We need a round ornament for the middle of a toy robot's chest, 200,000 a year. It should read as a ribbed ring round a polished button.

It sits in a flat-bottomed round recess, 18.9 mm across, in a plastic body shell. The surface round it leans, so the recess is only 0.14 mm deep at its top and 2.5 mm at its bottom. There a notch, 1.8 mm wide, cuts 0.55 mm into its wall and leaves room for the stub of a gate. In the centre of the recess a 3.1 mm hole runs 7 mm through to the inside, where nothing may stick out. The recess is at the bottom of a shallow dish, so the ornament may stand up to 9 mm above its seat.

It doesn't move and carries no working load. It will be dropped with the toy from 850 mm, and small fingers will try to prise it off.

A separate black ABS moulding gives a clean colour edge without masking the shell.

The outside is 18.6 mm, leaving 0.15 mm all round in the recess. At the top, where the recess is shallow, the cement has to resist a fingernail. It stands 6.7 mm high. A 3 mm peg, 6.5 mm long, takes cement in the 3.1 mm hole and ends short of the inside.

A solid dome would sink as it cools, so the underside is hollow round the peg. That alone wouldn't save the middle of the button: a solid peg would be 3.2 mm thick where it meets the 1.8 mm roof, and would leave a sink mark in the polish. So the peg has a core hole, 11.4 mm deep from its end, which leaves a wall of 0.7 mm above the chamfered tip and 0.9 mm at the roof, half the roof's thickness. The hole narrows from 1.6 to 1.4 mm, so that the peg comes off its core pin. The skirt is 1.5 mm thick and rests on the seat. On top, a small step separates the button from the ring, and twelve radial grooves, 0.5 mm wide, make the ribs.

Everything faces up or down, so the mould parts at the seat and needs no slides. The gate is on the skirt's outer edge at the seat, and its stub goes into the notch.

CAD program (CadQuery, mm):

```python
"""Chest dome. Along z, standing on its seat: a ribbed ring round a lens-shaped button."""

import cadquery as cq

CHEST_D = 18.6
PEG_D = 3
PEG_L = 7
PEG_CORE_D = 1.6  # at the peg's end; the hole keeps the button from sinking over the peg

r = CHEST_D / 2
profile = (
    cq.Sketch()
    .polygon([
        (0, 6.7), (3, 6.7), (5.4, 5.2), (5.5, 4.7), (5.9, 5), (r - 0.1, 3.2), (r, 0),
        (r - 1.5, 0), (r - 1.6, 2.2), (4.6, 3.7), (2.8, 4.9), (PEG_D / 2 + 0.1, 4.9),
        (PEG_D / 2, 0), (PEG_D / 2, 0.9 - PEG_L), (PEG_D / 2 - 0.4, 0.5 - PEG_L),
        (PEG_CORE_D / 2, 0.5 - PEG_L), (PEG_CORE_D / 2 - 0.1, 4.9), (0, 4.9), (0, 6.7),
    ])
    .vertices(cq.selectors.NearestToPointSelector((3, 6.7, 0)))
    .fillet(8)
    .reset()
    .vertices(cq.selectors.NearestToPointSelector((r - 0.1, 3.2, 0)))
    .fillet(1)
    .reset()
)
dome = (
    cq.Workplane("XZ")
    .placeSketch(profile)
    .revolve(360, (0, 0, 0), (0, 1, 0))
    .rotate((0, 0, 0), (0, 0, 1), 107)
)

groove = (
    cq.Workplane("XZ")
    .polyline([(6, 4.6), (r, 2.9), (r, 7), (6, 7)])
    .close()
    .extrude(0.25, both=True)
)
for i in range(12):
    dome = dome.cut(groove.rotate((0, 0, 0), (0, 0, 1), 15 + 30 * i))

result = dome
```
